A monitor's tilt joint is a steel cup that slides on a ring. The ring is to be designed.

- Datum: the joint's centre and its axis.
- The cup's powder-coated back is a sphere of 64 mm radius. It is truly spherical only from 17.3° to 47.8° off the axis.
- The cup tilts up to 11.5° in any direction and turns all round. The ring should touch only its spherical part.
- Behind the ring is an aluminium seat, a sphere of 66 mm radius with a low lip 37.6 mm from the axis.
- A spring presses the cup against the ring with 120 N along the axis. The screen adds up to 108 N across it.
- Smooth, even drag without lubrication, for ten years of daily use indoors.
- 20,000 a year.

Tilt decides how wide the ring may be. Its edges must stay on the sphere when the cup leans 11.5°, so the ring has to lie between 28.8° and 36.3° off the axis. With radii of 33.5 and 37.5 mm it covers 31.6° to 35.9°. The outer edge is placed near the limit on purpose: friction further from the axis resists the screen's turning with a longer lever. It also sits just inside the seat's lip, which centres it.

Both faces are spherical and the ring is 2 mm thick. The spring's 120 N gives about 144 N square to the surface, over some 1,075 mm², or 0.13 MPa before the screen's own load.

I mould it in a high-molecular-weight bearing grade of HDPE, which slides on paint without grease. The even section has no undercut.

CAD program (FreeCAD, mm):

```python
"""Bearing ring. z is the joint's axis; the joint's centre lies at z = 40, not at the origin."""

from math import sqrt
import FreeCAD as App
import Part
from FreeCAD import Vector

PLATE_T = 2
CUP_R = 62
CUP_CENTRE = 40
RING_RADII = (33.5, 37.5)
RING_T = 2


def on_sphere(radius, r):
    """The point (r, z) of a sphere about the cup's centre."""
    return Vector(r, 0, CUP_CENTRE - sqrt(radius**2 - r**2))


(r0, r1), front, back = RING_RADII, CUP_R + PLATE_T, CUP_R + PLATE_T + RING_T
r_mid = (r0 + r1) / 2

profile = Part.Wire([
    Part.Arc(on_sphere(front, r0), on_sphere(front, r_mid), on_sphere(front, r1)).toShape(),
    Part.LineSegment(on_sphere(front, r1), on_sphere(back, r1)).toShape(),
    Part.Arc(on_sphere(back, r1), on_sphere(back, r_mid), on_sphere(back, r0)).toShape(),
    Part.LineSegment(on_sphere(back, r0), on_sphere(front, r0)).toShape(),
])

result = Part.Face(profile).revolve(Vector(0, 0, 0), Vector(0, 0, 1), 360)
Part.show(result)
```
